This is the moving side of a robot gripper that clamps cartons by their upper 90 mm. A pneumatic yoke pushes and pulls it through 100 mm, with 580 N when clamping. Measured from the cylinder's axis, with z up, the yoke takes four M8 screws at y ±64, z ±14. A rubber pad, 270 × 70 × 3 mm, is glued to the inner face with its centre at z −111, and worn pads must come off easily. The carton's top lies at z −71. Four suction cups with M8 stems sit on the outer face at y ±100, z −44 and +30. Two side ribs take M5 screws at y ±140, z 0 and −48. Every gram counts against payload. Yearly number: 96.

Low mass and a flat face for the pad suggest one aluminium plate. I choose 6061-T6, 8 mm thick, laser-cut, drilled and anodised, with no fold or weld to pull it out of flat.

Clamping bends the plate outward below the yoke. From the lower screws to the pad's centre is 97 mm, so 580 N gives 56 Nm. The section through those screw holes is 278 mm wide net, with a modulus of 278 × 8² / 6 = 2,965 mm³, which makes 19 MPa before the side ribs help.

The plate is 296 mm wide, to back the pad and the ribs' full thickness. It ends at z −161, 15 mm below the pad, and so covers the carton's upper 90 mm. Four 16 mm holes lie behind the pad: a worn one is pushed off through them. The yoke and cup holes are all 9 mm, for M8.

The part in build123d (millimetres):

```python
"""Jaw."""

from collections import namedtuple
from functools import cache
from math import radians, tan
from build123d import *

class Sizes:
    """A group of named sizes."""

    def __init__(self, **sizes):
        vars(self).update(sizes)


CLEAR = {3: 3.4, 4: 4.5, 5: 5.5, 6: 6.6, 8: 9, 10: 11, 12: 13.5}
POINT = 118
STEM_LENGTH = 110
DECK_T = 6
JAW_T = 8
JAW_WIDTH = 290
JAW_DEPTH = 195
DECK_WIDTH = 260
RIB = Sizes(t=10, depth=88, toe=20, taper=110, relief=12, screw=5, along=(25, 75, 135, 195), down=(28, 76), cheek=55)  # all ribs end above the case's top
PAD_HOLES = (-120, -40, 40, 120)
CUPS = Sizes(y=100, rows=(-188, -114), stem=16)  # on the sliding jaw's back, above the case's top: the wrist turns them down on to a slip sheet
CLAMP = Sizes(back=100, front=-63, width=150, height=56, rods=52, rod=16, piston=40, yoke=12)  # guided cylinder
Drill = namedtuple("Drill", "at along d depth tap thread pitch sink ream", defaults=(0, 0, 0, 0, False))
UP = (0, 0, 1)


def corners(x, y):
    return [(-x, -y), (x, -y), (x, y), (-x, y)]


def sketch(points, plane=Plane.XY):
    with BuildSketch(plane) as outline:
        with BuildLine():
            Polyline(*points, close=True)
        make_face()
    return outline.sketch


def half(points):
    """The half section (r, z) of a round piece."""
    return sketch(points, Plane.XZ)


def spun(points):
    with BuildPart() as body:
        revolve(half(points), Axis.Z)
    return body.part


def drill(holes):
    """Cuts holes, with their drill points, threads and countersinks, from the piece being built."""
    tools = []
    for h in holes:
        r = (h.tap or h.d) / 2
        rim = [(h.sink / 2, 0), (r, h.sink / 2 - r)] if h.sink else [(r, 0)]
        thread = [(r, h.thread), (h.d / 2, h.thread)] if h.tap else []
        tip = h.depth + h.d / 2 / tan(radians(POINT / 2))
        tools.append(Plane(h.at, z_dir=h.along) * spun([(0, -2), (rim[0][0], -2), *rim, *thread, (h.d / 2, h.depth), (0, tip)]))
    add(tools, mode=Mode.SUBTRACT)


def bore_through(points, d):
    with Locations(*points):
        Hole(d / 2)


DECK_TOP = -STEM_LENGTH
DECK_UNDER, JAW_TOP, JAW_BOTTOM = DECK_TOP - DECK_T, DECK_TOP + 10, DECK_TOP - JAW_DEPTH
CLAMP.z = DECK_UNDER - CLAMP.height / 2
YOKE_BOLTS, CUP_POINTS = [(y, CLAMP.z + z) for y, z in corners(64, 14)], [(y, z) for z in CUPS.rows for y in (-CUPS.y, CUPS.y)]
RIB.y, RIB.cheek_y = (DECK_WIDTH - RIB.t) / 2, (JAW_WIDTH - RIB.t) / 2


@cache
def make_jaw():
    """The sliding jaw lies in its own x and y as the gripper's y and z.
    Its y = 0 is the robot's tool flange, 144 above the cylinder's axis, which so lies on y = -144; its outer face lies on z = 0."""
    with BuildPart() as jaw:
        with BuildSketch():
            with Locations((0, (JAW_TOP + JAW_BOTTOM) / 2)):
                RectangleRounded(JAW_WIDTH + 6, JAW_TOP - JAW_BOTTOM, 3)
        extrude(amount=JAW_T)
        bore_through(YOKE_BOLTS + CUP_POINTS, CLEAR[8])
        bore_through([(y, JAW_BOTTOM + 30) for y in PAD_HOLES], 16)
        drill(jaw_holes())
    return jaw.part


def jaw_holes():
    return [Drill((side * RIB.cheek_y, DECK_UNDER - down, 0), UP, CLEAR[RIB.screw], JAW_T + 1) for side in (-1, 1) for down in RIB.down]


result = make_jaw()
```
